In our robot hand, small flat bronze links push the fingers apart. Each link is 1.5 mm thick with a 3.0 mm reamed eye at both ends. The eye has to turn freely on an M2 socket screw (head 3.8 mm across), which is driven into a steel lever or slider and must be fully tightened so that it can't work loose. Give me the piece between screw and eye. A link carries 200 N at most and turns about 30 degrees, slowly, in grease. There are three links in a hand, so six of these, 1,200 a year.

The screw must clamp something solid while the link stays free. So the bush is longer than the link is thick: 1.7 mm against 1.5. The screw's head presses on the bush, and the link keeps 0.2 mm of end play beneath the head, which overlaps the eye by 0.4 mm all round.

The outside is 2.96 mm, for 0.04 mm of play in the eye. The bore is 2.05 mm, close on the M2 screw, so that the pivot stays where the thread puts it. That leaves a wall of about 0.45 mm.

The fillet under an M2 socket screw's head may reach 2.6 mm across. The sharp edge of a plain 2.05 mm bore would meet it first; as that edge crushed, the screw would lose its clamp. So the bore has a 90 degree countersink, 2.6 mm wide, at the end that goes under the head. It is cut before parting off, and leaves a flat ring 0.18 mm wide for the head to press on.

That ring is too narrow for stainless 303. Its area is 0.785 x (2.96² - 2.6²) = 1.57 mm². Fully tightened, an M2 screw pulls about 900 N in class 8.8 and 1,600 N in class 12.9, which is 570 and 1,020 MPa on the ring. Cold-drawn 303 yields at about 400. So the bush is made of stainless 17-4PH aged to H900, which yields at 1,170 MPa.

At 200 N the eye bears with 200 / (2.96 x 1.5) = 45 MPa. Like 303, stainless 17-4PH runs well against the bronze link and needs no plating. The bush is turned, drilled, countersunk and parted off in one chucking, and then aged for an hour at 480 °C.

The model, in build123d:

```python
"""Link bush, of stainless 17-4PH aged to H900. Its screw clamps it solid, and the link turns on it."""

from build123d import *

PIVOT_PLAY = 0.04
ROD_T = 1.5
PIVOT_D = 3
END_PLAY = 0.2


def outline(*corners):
    """A polygon through (u, v); a third number rounds that corner."""
    with BuildSketch(mode=Mode.PRIVATE) as s:
        Polygon(*[c[:2] for c in corners], align=None)
        for c in corners:
            if len(c) > 2 and c[2]:
                fillet(s.vertices().sort_by_distance((*c[:2], 0))[0], c[2])
    return s.sketch


def turned(*profile, on=Plane.XY, mode=Mode.ADD):
    """A profile in (diameter, z), revolved about the plane's normal."""
    return revolve(on * (Plane.XZ * outline(*[(p[0] / 2, *p[1:]) for p in profile])), Axis(on.origin, on.z_dir), mode=mode)


BUSH_BORE = 2.05
SINK_D = 2.6  # clears the fillet under the screw's head
SINK_DEPTH = (SINK_D - BUSH_BORE) / 2  # 90 degrees
LINK_BUSH = [(BUSH_BORE, 0), (PIVOT_D - PIVOT_PLAY, 0), (PIVOT_D - PIVOT_PLAY, ROD_T + END_PLAY), (SINK_D, ROD_T + END_PLAY), (BUSH_BORE, ROD_T + END_PLAY - SINK_DEPTH)]

with BuildPart() as p:
    turned(*LINK_BUSH)

result = p.part
```
